On top of the camera dolly stand two boxes of one size, one over a motor and one over its drive electronics. Both get warm, and fans are not allowed because microphones are open nearby.

Design the lid, 200 a year. The box is 148 × 72 mm outside with 3 mm walls and R6 corners. From its centre, M4 threads lie at (±68, ±30) mm. The tallest unit inside ends 12 mm below the rim. People grab handles right beside the boxes, so nothing may catch a sleeve and no finger may get in. One handle, 24 mm wide, also runs lengthwise over the middle of the motor box, its underside 4 mm above the rim. The lid carries no load apart from a hand leaning on it.

Warm air has to leave upward by itself, so the middle of the lid is a grille. I laser cut it from 3 mm 5052 sheet, which needs no tool at 200 a year.

Twelve slots, 56 × 4 mm at 10 mm pitch, open about 26 cm². Four millimetres keeps fingers out, and the 6 mm bars between the slots stay stiff under a hand: 100 N on the middle of one bar bends it 0.6 mm at most, since the lid is screwed only at its corners and the bar's ends can tilt on the walls. The slots end 5 mm short of the walls and stay 7 mm clear of the screw heads.

The motor box sets their number and length: the handle lies 1 mm above the lid and covers the middle 24 mm of every slot. About 15 cm² stays clear beside it, where eight slots of 44 × 4 mm would leave only about 6 cm².

The outline matches the box, 148 × 72 mm with R6 corners, so no edge stands out. The M4 holes are countersunk. The heads need 2.5 mm, which the 3 mm sheet just holds, and they lie flush.

CAD program (CadQuery, mm):

```python
"""Housing lid. x and y start from the centre of the box, z from the floor under the dolly; the rim of the box lies at z = 310."""

import cadquery as cq

CLEARANCE = {2.5: 2.9, 3: 3.4, 4: 4.5, 5: 5.5, 6: 6.6, 8: 9, 10: 11}
COUNTERSINK = 2.24  # ISO 10642 head, times the thread
HOUSING_L = 148
HOUSING_W = 72
HOUSING_TOP = 310
LID_T = 3
HOUSING_SCREWS = [(x, y) for x in (-68, 68) for y in (-30, 30)]

lid = (
    cq.Workplane("XY", origin=(0, 0, HOUSING_TOP))
    .box(HOUSING_L, HOUSING_W, LID_T, centered=(True, True, False))
    .edges("|Z")
    .fillet(6)
    .faces(">Z")
    .workplane(origin=(0, 0, HOUSING_TOP + LID_T))
    .pushPoints(HOUSING_SCREWS)
    .cskHole(CLEARANCE[4], COUNTERSINK * 4, 90)
)
lid = (
    lid.faces(">Z")
    .workplane(origin=(0, 0, HOUSING_TOP + LID_T))
    .rarray(10, 1, 12, 1)
    .slot2D(56, 4, 90)
    .cutThruAll()  # air outlet, open on both sides of the handle
)

result = lid
```
